Background: a walking robot's body needs a deck that ties six hip servos together and carries electronics and the user's load.

Requirements, from the body's centre with the front toward -x:
- Hip axes at (±120, ±60), pointing out at 45°, and (0, ±100). Four M2 screws per servo: 30.5 mm inward at ±13.5 mm, and 36 mm inward at ±8 mm.
- No material within 20 mm of a hip axis.
- M3 body posts at (±72, ±36).
- Controller on M3 posts at (±21, ±26.5); power board on M3 posts at (58, -5) and (87, ±12).
- User's load of 0.5 kg at x = -87, on M3 screws at 12 mm pitch.
- Under those screws, the top edge of a live circuit board, 3 mm below the deck, with two 1.6 mm wires across it.
- Two 1.6 mm wires come up from below near (-70, 16).
- Up to 1.85 N·m enters at each hip.
- Black, for indoor use; 400 a year, with no money for a press tool.

Everything this deck meets lies in one plane, so it stays flat: 2 mm 5052-H32, laser-cut, tumbled, tapped in three holes and anodised black. At 400 a year without a press tool, the laser also makes the many holes at no tooling cost.

The outline follows the screws. Six lobes, 36 mm wide, run out to the servos and stop 26 mm from the hip axes. Large radii of 15 and 18 mm lead them into an 88 mm waist. Overall the plate is 226 x 148 mm.

M2 holes are 2.4 mm and plain M3 holes 3.4 mm, so that 24 servo screws and four post screws all find their threads. A row of three M3 holes at x = -87 takes the user's load, and a plain row at the same pitch stands at the rear, where the power board uses the outer two. The front three are 2.5 mm and tapped M3: plain holes would need nuts below, and an M3 nut, 2.4 mm high, would leave only 0.6 mm above the live board, in the gap where the wires run. The 2 mm sheet gives four turns of thread, ample for 0.5 kg. The load's screws must end no more than 0.5 mm below the deck, so they may stand at most 2.5 mm out of the load's foot. A longer screw could reach the wires and the board, so the user's instructions must state this limit.

Four slots of 30 x 14 mm take out about 9 g, and one of the front pair lets the controller's wires through. Two rounded windows and a small group of holes lie nearer the middle.

The part in CadQuery (millimetres):

```python
"""Top plate."""

import cadquery as cq

HIP_X, HIP_Y, HIP_MID_Y = 120, 60, 100
HIPS = {"LF": (-HIP_X, -HIP_Y, -135), "LM": (0, -HIP_MID_Y, -90), "LR": (HIP_X, -HIP_Y, -45),
        "RF": (-HIP_X, HIP_Y, 135), "RM": (0, HIP_MID_Y, 90), "RR": (HIP_X, HIP_Y, 45)}
SHEET = 2
M2_CLEAR, M3_CLEAR = 2.4, 3.4  # ISO 273 medium
M3_TAP = 2.5  # cut to this, then tapped M3
FLANGE_X, FLANGE_Y, TAIL_HOLE = (6.5, 14.5, 22.5, 30.5), 13.5, (36, 8)
PLATE_END = 103
WAIST = 44
LOBE_HALF = 18
LOBE_END = 26
SLOT_AT, SLOT = (60, 16), (30, 14)
WINDOW_Y, WINDOW_WIDTHS = (23, 44), (28, 16)
CENTRE_HOLE, SMALL_HOLE, SMALL_HOLE_AT, SMALL_SLOT, SMALL_SLOT_X = 9, 6, (-28, 7), (18, 5), -15
END_HOLE_X, END_HOLE_PITCH = 87, 12
POST_AT = (72, 36)
CONTROLLER_HOLES = [(x, y) for x in (-21, 21) for y in (-26.5, 26.5)]
POWER_X = 71
POWER_HOLES = [(-13, -5), *[(END_HOLE_X - POWER_X, s * END_HOLE_PITCH) for s in (-1, 1)]]
CAP_HOLES = [(x, s * FLANGE_Y) for x in FLANGE_X[2:] for s in (1, -1)]
TAIL_HOLES = [(TAIL_HOLE[0], s * TAIL_HOLE[1]) for s in (1, -1)]
HIP_HOLES = CAP_HOLES[2:] + TAIL_HOLES
POSTS = [(sx * POST_AT[0], sy * POST_AT[1]) for sx in (-1, 1) for sy in (-1, 1)]
HIP_SEATS = {leg: cq.Location((x, y, 0), (0, 0, 1), turn + 180) for leg, (x, y, turn) in HIPS.items()}


def at(frame, x, y):
    """Where a point of that frame lies."""
    return (frame * cq.Location((x, y, 0))).toTuple()[0][:2]


def rounded(corners):
    """A plate with a polygon outline of (x, y, corner radius)."""
    body = cq.Workplane("XY").polyline([c[:2] for c in corners]).close().extrude(SHEET)
    for x, y, radius in corners:
        body = body.edges(cq.selectors.NearestToPointSelector((x, y, SHEET / 2))).fillet(radius)
    return body


def both_sides(corners):
    """The corners, then their mirror images about x."""
    return corners + [(x, -y, r) for x, y, r in corners[::-1]]


def left_and_right(corners):
    """The corners, then their mirror images about y."""
    return corners + [(-x, y, r) for x, y, r in corners[::-1]]


def blank_plate():
    """Six lobes, and the holes for servos and posts."""
    (outer_x, outer_y), (inner_x, inner_y) = (at(HIP_SEATS["RR"], LOBE_END, y) for y in (-LOBE_HALF, LOBE_HALF))
    quarter = [(LOBE_HALF, HIP_MID_Y - LOBE_END, 3), (LOBE_HALF, WAIST, 18), (outer_x - outer_y + WAIST, WAIST, 15),
               (outer_x, outer_y, 3), (inner_x, inner_y, 3), (PLATE_END, inner_y - inner_x + PLATE_END, 15)]
    return (
        rounded(left_and_right(both_sides(quarter)))
        .pushPoints([at(seat, x, y) for seat in HIP_SEATS.values() for x, y in HIP_HOLES])
        .circle(M2_CLEAR / 2).cutBlind(SHEET)
        .pushPoints(POSTS).circle(M3_CLEAR / 2).cutBlind(SHEET)
    )


window = rounded([(s * w / 2, y, 6) for s in (1, -1) for w, y in list(zip(WINDOW_WIDTHS, WINDOW_Y))[::s]])
slots = (
    cq.Workplane("XY")
    .rarray(2 * SLOT_AT[0], 2 * SLOT_AT[1], 2, 2)
    .rect(*SLOT).extrude(SHEET)
    .edges("|Z").fillet(2)
)
front, rear = ([(x, k * END_HOLE_PITCH) for k in (-1, 0, 1)] for x in (-END_HOLE_X, END_HOLE_X))
power_hole = (POWER_X + POWER_HOLES[0][0], POWER_HOLES[0][1])

plate = (
    blank_plate()
    .cut(slots)
    .cut(window)
    .cut(window.rotate((0, 0, 0), (0, 0, 1), 180))
    .pushPoints([(0, 0)]).circle(CENTRE_HOLE / 2).cutBlind(SHEET)
    .pushPoints([(SMALL_HOLE_AT[0], s * SMALL_HOLE_AT[1]) for s in (1, -1)])
    .circle(SMALL_HOLE / 2).cutBlind(SHEET)
    .pushPoints([(SMALL_SLOT_X, 0)]).slot2D(*SMALL_SLOT, 90).cutBlind(SHEET)
    .pushPoints([*rear, *CONTROLLER_HOLES, power_hole]).circle(M3_CLEAR / 2).cutBlind(SHEET)
    # for the user's load, with no nuts over the live board
    .pushPoints(front).circle(M3_TAP / 2).cutBlind(SHEET)
)

result = plate
```
